- Hand lever that frees a motor's spring brake when someone pulls a cord.
- Datum: the brake's flat rear face, 61 mm across, on the motor's axis. The brake's body is 64 mm across, with a 1.5 mm chamfer round that face.
- Pivot: 8 mm below the axis, 3.5 mm ahead of the datum. Two 4 mm pins cross slots in the brake, 21 mm to each side; the slots are 5 wide, 14 high and 8 deep.
- Pull pins: 6 mm thick, 8 long, 36.5 mm to each side, 2 mm above the axis, 3.5 mm ahead of the datum. They turn in the lever; an M4 bolt runs forward from each, and its end stands out 2 mm behind the pin.
- Rod: M7x0.75, 7 mm of thread, upright in the datum's plane, its thread ending 40 mm above the axis. The cord pulls rearward 96.5 mm above the axis.
- Swing: 6.8°, with a firm rest position against the brake.
- Loads: 50 N in use, 200 N in misuse.
- Damp halls.

The pull pins lie 10 mm above the pivot and the cord 104.5 mm, so 200 N on the cord puts 200 x 104.5/20 = 1,045 N on each pin. That calls for a tempered steel, 42CrMo4.

Pivot cheeks, eyes and rod block stand in different planes. One investment casting gives them all, where a bent plate would need welding; only the holes and the thread are cut. Zinc protects it.

The arms are 3 mm thick and run 1 mm behind the brake. A small pad fills that gap near the top and sets the rest position. The cheeks, 4.4 mm thick, have 0.3 mm of play on each side in their slots and end 0.5 mm above the slots' floor.

The eyes are bored 6.2 mm for the turning pins. A 5.5 mm passage lets the M4 bolts stay straight while the yoke tilts. The rod screws into a 12 mm block, tapped 8.5 deep, which continues down the yoke's back as a rib.

The part in build123d (millimetres):

```python
"""Release yoke.

The origin lies on the motor's axis in the front face of the arms, 1 mm behind the brake's rear face.
z points forward, into the brake, and y up.
"""

import math
from build123d import *

X_BRAKE = -316  # the brake's front face; each X_ is a place along the motor's axis, forward positive
PITCH = {3: 0.5, 4: 0.7, 5: 0.8, 6: 1, 7: 0.75, 8: 1.25, 10: 1.5}
FRICTION_T, DISC_T, ARMATURE_T, BRAKE_GAP = 2, 6, 6, 0.2  # the brake's plates from front to rear, and its air gap
X_DISC = X_BRAKE - FRICTION_T
X_ARMATURE = X_DISC - DISC_T
X_POLE = X_ARMATURE - ARMATURE_T - BRAKE_GAP
POT_D = 64
POT_L = 30.5
PIVOT_Y = -8
PIVOT_LEVEL = -27
PIVOT_HOLE = 4.1
PULL_X = 36.5
PULL_Y = 2
TRUNNION_L = 8
TRUNNION_HOLE = 6.2
EYE_IN = 32.5
EYE_BOLT_HOLE = 5.5
YOKE_GAP, YOKE_T, YOKE_TIP = 1, 3, 38
CHEEK_X = 21
CHEEK_T = 4.4
CHEEK_H = 8
YOKE_BLOCK, YOKE_BLOCK_Y, YOKE_TOP, ROD_LEVEL = 12, 33, 40, 1
YOKE_RIB_Y = 26  # the block runs down the yoke's back
X_YOKE = X_POLE - POT_L - YOKE_GAP
X_PIVOT = X_POLE + PIVOT_LEVEL
ROD_D = 7
ROD_TAP = 8.5
ROD_DRILL = 10
FORK_SLOT, FORK_TOP, FORK_BOTTOM, YOKE_WINDOW = 5.8, 7, -3, 24


def disc(diameter, places=((0, 0),)):
    with BuildSketch() as sketch:
        with Locations(*places):
            Circle(diameter / 2)
    return sketch.sketch


def revolved(points):
    """A solid of revolution about z from (diameter, level) points."""
    with BuildPart() as solid:
        with BuildSketch(Plane.XZ):
            with BuildLine():
                Polyline(*[(d / 2, z) for d, z in points], close=True)
            make_face()
        revolve(axis=Axis.Z)
    return solid.part


def drilled(diameter, mouth, floor, tap=None, tap_floor=None):
    """The room of a drilled hole with its 140 degree point, and of the thread in it."""
    way = math.copysign(1, floor - mouth)
    top = [(tap, mouth), (tap, tap_floor), (diameter, tap_floor)] if tap else [(diameter, mouth)]
    return revolved([(0, mouth), *top, (diameter, floor), (0, floor + way * diameter / 2 * math.tan(math.radians(20)))])


def tap_drill(thread):
    return round(thread - PITCH[thread] + 0.01, 1)


def strip(width, start, end):
    """A round-ended strip between two points, or a disc where they are one."""
    if start == end:
        return disc(width, [start])
    with BuildSketch() as sketch:
        SlotCenterPoint(((start[0] + end[0]) / 2, (start[1] + end[1]) / 2), end, width)
    return sketch.sketch


PULL_BOLTS = [(s * PULL_X, PULL_Y) for s in (-1, 1)]
YOKE_PIVOT = X_PIVOT - X_YOKE


def yoke_casting():
    cheek_in, cheek_low = CHEEK_X - CHEEK_T / 2, PIVOT_Y - CHEEK_H / 2
    with BuildPart() as yoke:
        with BuildSketch() as arms:
            side = [(4, YOKE_WINDOW), (cheek_in - 1, 9), (cheek_in - 1, cheek_low - 1), (cheek_in + CHEEK_T + 2, cheek_low - 1), (POT_D / 2 - 1, FORK_BOTTOM),
                    (YOKE_TIP, FORK_BOTTOM), (YOKE_TIP, FORK_TOP), (YOKE_BLOCK / 2 - 1, YOKE_TOP - 1)]
            Polygon(*side, *[(-x, y) for x, y in side[::-1]], align=None)
            fillet(arms.vertices(), 1)
            for x, y in PULL_BOLTS:  # the forks
                add(strip(FORK_SLOT, (x, y), (2 * x, y)), mode=Mode.SUBTRACT)
        extrude(amount=-YOKE_T)
        with BuildSketch(Plane.XZ.offset(-YOKE_TOP)):  # the rod's block
            with Locations((0, ROD_LEVEL)):
                RectangleRounded(YOKE_BLOCK, YOKE_BLOCK, 2)
        extrude(amount=YOKE_TOP - YOKE_BLOCK_Y)
        with BuildSketch(Plane.XZ.offset(-YOKE_BLOCK_Y)):
            with Locations((0, ROD_LEVEL)):
                RectangleRounded(YOKE_BLOCK, YOKE_BLOCK, 2)
            Rectangle(YOKE_BLOCK, YOKE_BLOCK, align=(Align.CENTER, Align.MIN), mode=Mode.SUBTRACT)
        extrude(amount=YOKE_BLOCK_Y - YOKE_RIB_Y)
        with BuildSketch(Plane.YZ.offset(CHEEK_X), Plane.YZ.offset(-CHEEK_X)):  # the cheeks of the pivot
            with Locations((PIVOT_Y, YOKE_PIVOT)):
                Circle(CHEEK_H / 2)
                Rectangle(CHEEK_H, YOKE_PIVOT + 1, align=(Align.CENTER, Align.MAX))
        extrude(amount=CHEEK_T / 2, both=True)
        for s in (-1, 1):  # the eyes of the pull pins
            with BuildSketch(Plane.YZ.offset(s * EYE_IN)):
                with Locations((PULL_Y, YOKE_PIVOT)):
                    Circle((FORK_TOP - FORK_BOTTOM) / 2)
                    Rectangle(FORK_TOP - FORK_BOTTOM, YOKE_PIVOT, align=(Align.CENTER, Align.MAX))
                split(bisect_by=Plane.XZ, keep=Keep.BOTTOM)
            extrude(amount=s * TRUNNION_L)
        with BuildSketch():  # the pad on which it rests
            with Locations((0, YOKE_WINDOW + 3)):
                RectangleRounded(8, 3, 1)
        extrude(amount=YOKE_GAP)
    return yoke.part


with BuildPart() as yoke:
    add(yoke_casting())
    with Locations(Plane((0, PIVOT_Y, YOKE_PIVOT), z_dir=(1, 0, 0))):
        Hole(PIVOT_HOLE / 2)
    for s in (-1, 1):
        with Locations(Plane((s * (EYE_IN + TRUNNION_L), PULL_Y, YOKE_PIVOT), z_dir=(s, 0, 0))):
            Hole(TRUNNION_HOLE / 2, TRUNNION_L + 1)
    with BuildSketch():
        add(disc(EYE_BOLT_HOLE, PULL_BOLTS))
    extrude(amount=3 * YOKE_PIVOT, mode=Mode.SUBTRACT)
    with Locations(Plane((0, YOKE_TOP, ROD_LEVEL), z_dir=(0, 1, 0))):
        add(drilled(tap_drill(ROD_D), 0, -ROD_DRILL, ROD_D, -ROD_TAP), mode=Mode.SUBTRACT)

result = yoke.part
```
